One stroke of our ironworker begins when a sprung pin drops into the turning gear and takes the eccentric shaft along. This part sits on that shaft and carries the pin. The band brake that stops the shaft also acts on it.

Distances y run rearward from the frame's middle.

- Gear: face at y 180.5, with pockets 16 deep at 100 mm radius.
- Shaft: shoulder at y 181, with a 3 mm fillet down to a neck 70.85 across, then 50 involute teeth, module 1.5, pressure angle 20 degrees, 77.6 across the tips, from y 199 to 290. An end washer holds the part on.
- Pin: body 39.94 across and 66 long, tail 17.9 across, which leaves at the back. Drawn, its tip is at y 183; it travels 18.5 forward. A spring, 37.2 outside, pushes behind the body and needs 34 mm when the pin is drawn.
- Pin's head: must not turn. It has a 12.2 mm hole at 70 mm radius, in line with the pin.
- Brake lining: 276 inside, y 216 to 256.
- Trip lever: passes at y 292.

The largest cut takes 17 kN m. We need 200 a year.

17 kN m at 100 mm radius puts 170 kN on the pin, and this part passes it to the shaft. It is a solid drum, 276 mm across to suit the brake and 110 long, which fills the room between gear and trip lever. It is turned from 34CrNiMo6, bought quenched and tempered.

The pin's bore is 40 mm and leaves 18 mm of wall outside it. With the pin in its pocket, 48.5 mm of the body bears in the bore, and the load acts 34 mm in front of the middle of that length. This gives 170,000 / (40 × 48.5) × (1 + 6 × 34 / 48.5), about 460 N/mm² at the mouth. The bore is therefore induction hardened and honed.

It ends at y 283, which leaves the spring its 34 mm and an 8 mm floor to push on. An 18 mm hole lets the tail through. A 12 mm dowel in the back keeps the head from turning.

The broached spline bears 17,000 / 0.0375 / (50 × 91 × 2.8) = 36 N/mm², which is low.

The part seats on the shaft's shoulder, where the fillet reaches 70.85 / 2 + 3 = 38.4 mm radius. A 1.5 mm chamfer, as on the other edges, would reach only 37.5, so the corners of the teeth would land on the fillet and hold the part about 0.15 mm off. The bore's chamfer at the front is therefore 2.5 mm and reaches 72 / 2 + 2.5 = 38.5.

CAD program (CadQuery, mm):

```python
"""Clutch collar. z = 0 is its back, at y 291 in the machine; +z points forward, to the gear."""

import math
import cadquery as cq


def polar(radius, angle, about=(0, 0)):
    return about[0] + radius * math.cos(math.radians(angle)), about[1] + radius * math.sin(math.radians(angle))


SPLINE_MODULE = 1.5
COLLAR_SPLINE = 50
BROACH_SHIFT = 0.04
LEAD_IN = 1
DOWEL_GRIP = 0.02
BACKLASH, HOB_TIP = 0.04, 0.15  # modules: off each wheel's teeth; the radius that forms the roots
COLLAR_D, COLLAR_Y = 276, (181, 291)
SEAT_CHAMFER = 2.5  # of the bore's front edge: it clears the fillet at the shaft's shoulder
PIN_CIRCLE = 100
PIN_D = 40
PIN_TAIL_D = 18
PIN_FLOOR_Y = 283
PIN_GUIDE = (0, -30)
PIN_GUIDE_D = 12
PIN_GUIDE_DEPTH = 20


def gear_outline(module, teeth, shift=0):
    """Involute teeth of 20 degrees with hobbed roots, the first on +x."""
    pressure, pitch, corner = math.radians(20), module * teeth / 2, HOB_TIP * module
    base, tip, root = pitch * math.cos(pressure), pitch + module * (1 + shift), pitch - module * (1.25 - shift)
    at_pitch, sunk = (math.pi / 2 + 2 * shift * math.tan(pressure) - BACKLASH) / teeth, pitch - root - corner

    def on_root(slope):
        rolled = sunk / math.tan(slope)
        across, out = rolled + corner * math.cos(slope), root + corner * (1 - math.sin(slope))
        return math.hypot(across, out), at_pitch + (sunk * math.tan(pressure) + corner / math.cos(pressure) + rolled) / pitch - math.atan(across / out)

    def on_involute(radius):
        roll = math.acos(base / radius)
        return radius, at_pitch + math.tan(pressure) - pressure - math.tan(roll) + roll

    start = on_root(pressure)[0]
    flank = [on_root(math.radians(slope)) for slope in (90, 60, 42, 30)] + [on_involute(start + (tip - start) * k / 4) for k in range(5)]
    foot = math.degrees(flank[0][1])
    outline = cq.Workplane("XY").moveTo(*polar(flank[0][0], -foot))
    for middle in (360 * k / teeth for k in range(teeth)):
        rising = [polar(r, middle - math.degrees(half)) for r, half in flank]
        falling = [polar(r, middle + math.degrees(half)) for r, half in reversed(flank)]
        outline = (
            outline.spline(rising[1:], includeCurrent=True)
            .threePointArc(polar(tip, middle), falling[0])
            .spline(falling[1:], includeCurrent=True)
            .threePointArc(polar(root, middle + 180 / teeth), polar(root, middle + 360 / teeth - foot))
        )
    return outline.close()


length = COLLAR_Y[1] - COLLAR_Y[0]
bore = SPLINE_MODULE * (COLLAR_SPLINE - 2)

# A turned ring with broken edges
collar = (
    cq.Workplane("XY")
    .circle(COLLAR_D / 2)
    .circle(bore / 2)
    .extrude(length)
    .faces("<Z")
    .edges()
    .chamfer(1.5)
    .faces(">Z")
    .edges(cq.selectors.RadiusNthSelector(1))
    .chamfer(1.5)
    .faces(">Z")
    .edges(cq.selectors.RadiusNthSelector(0))
    .chamfer(SEAT_CHAMFER)
)

# The pin's stepped hole with its lead-in, and the guide's hole from below
collar = (
    collar.faces(">Z")
    .workplane(origin=(0, -PIN_CIRCLE, 0))
    .cboreHole(PIN_TAIL_D, PIN_D, length - (COLLAR_Y[1] - PIN_FLOOR_Y))
    .faces(">Z")
    .edges(cq.selectors.RadiusNthSelector(0))
    .chamfer(LEAD_IN)
)
collar = (
    collar.faces("<Z")
    .workplane(origin=(PIN_GUIDE[0], -PIN_CIRCLE - PIN_GUIDE[1], 0))
    .hole(PIN_GUIDE_D - DOWEL_GRIP, PIN_GUIDE_DEPTH + 3)
)

hub_spline = gear_outline(SPLINE_MODULE, COLLAR_SPLINE, BROACH_SHIFT).extrude(length)
result = collar.cut(hub_spline)
```
